Where the straight side of our oil-filled transformer tank starts to turn into its round end, there is a flat gap in the wall, 54.2 mm wide and 780 mm high. Fill it with a panel that also cools the oil.

Heights are from the gap's lower edge, depths from the wall's inner face:

- The wall on one side is turned 8.25° from the panel, the next panel on the other side 16.5°. Both are 1.5 mm steel, joined oil-tight.
- A tank rim lies on the top edge; a stiffener 50 mm high runs inside, just under it. Another has its top face at 45 mm.
- Rods of 6 mm tie the cooling surfaces together, with axes 160.5 mm out, at heights of 42 and 738 mm.

At 20 °C the oil stands 739 mm high. The panel should shed 80 W with oil 60 K above the air, at 6.2 W/m²K. Over the oil, pressure reaches 0.3 bar either way. It stands outdoors. Yearly number: 1,600.

Shedding 80 W takes 80 / (6.2 × 60) = 0.22 m², while the flat gap offers only 0.04 m². One hollow fin in the middle of the panel makes up the rest: two faces of 162 × 690 mm are 0.22 m².

The fin is open to the tank through a 6 mm gap, in which the oil sinks as it cools. It starts 45 mm above the lower edge and ends at 735 mm, just below the oil's level at 20 °C, so it is full. The plain bands above and below leave room for the lower stiffener and the seams, and the rods lie across its ends. The upper stiffener reaches down to 730 mm: it backs the fin's upper end, and covers only the top 3.5 mm of an opening 687 mm high.

Panel and fin are one strip of S235, 1.5 mm thick, folded on a corrugating line, with the fin's ends welded shut. To the 0.3 bar, the oil's own weight adds up to 0.06 bar at the fin's foot. At 0.36 bar the fin's sides bend to about 0.036 × 162² / (2 × 1.5²) = 210 MPa, against a yield of 235. Strip of 1.2 mm would reach 328 MPa. The panel is painted with the tank.

The model, in build123d:

```python
"""Deep fin panel."""

import math
from functools import cache
from build123d import *

TANK_R = 189
WALL_H = 780
WALL_T = 1.5
FIN_PITCH = 58
FIN_GAP = 6
FIN_RIM = 45
FIN_W = FIN_GAP + 2 * WALL_T
FIN_H = WALL_H - 2 * FIN_RIM
FAN_STEP, FAN_DEPTH = 16.5, (162, 115)  # each fanned fin stands on a flat panel of its own
FAN_W = 2 * TANK_R * math.sin(math.radians(FAN_STEP / 2))


def fin_wall(length, count, depth):
    """Strip folded into hollow fins toward +y, open to the oil."""
    first = (length - (count - 1) * FIN_PITCH) / 2
    with BuildPart() as wall:
        Box(length, WALL_T, WALL_H, align=Align.MIN)
        with Locations(*[(first + k * FIN_PITCH, 0, WALL_H / 2) for k in range(count)]):
            Box(FIN_W, WALL_T + depth, FIN_H, align=(Align.CENTER, Align.MIN, Align.CENTER))
            Box(FIN_GAP, depth, FIN_H - 2 * WALL_T, align=(Align.CENTER, Align.MIN, Align.CENTER), mode=Mode.SUBTRACT)
    return wall.part


@cache
def make_deep_fin_panel():
    return fin_wall(FAN_W, 1, FAN_DEPTH[0])


result = make_deep_fin_panel()
```
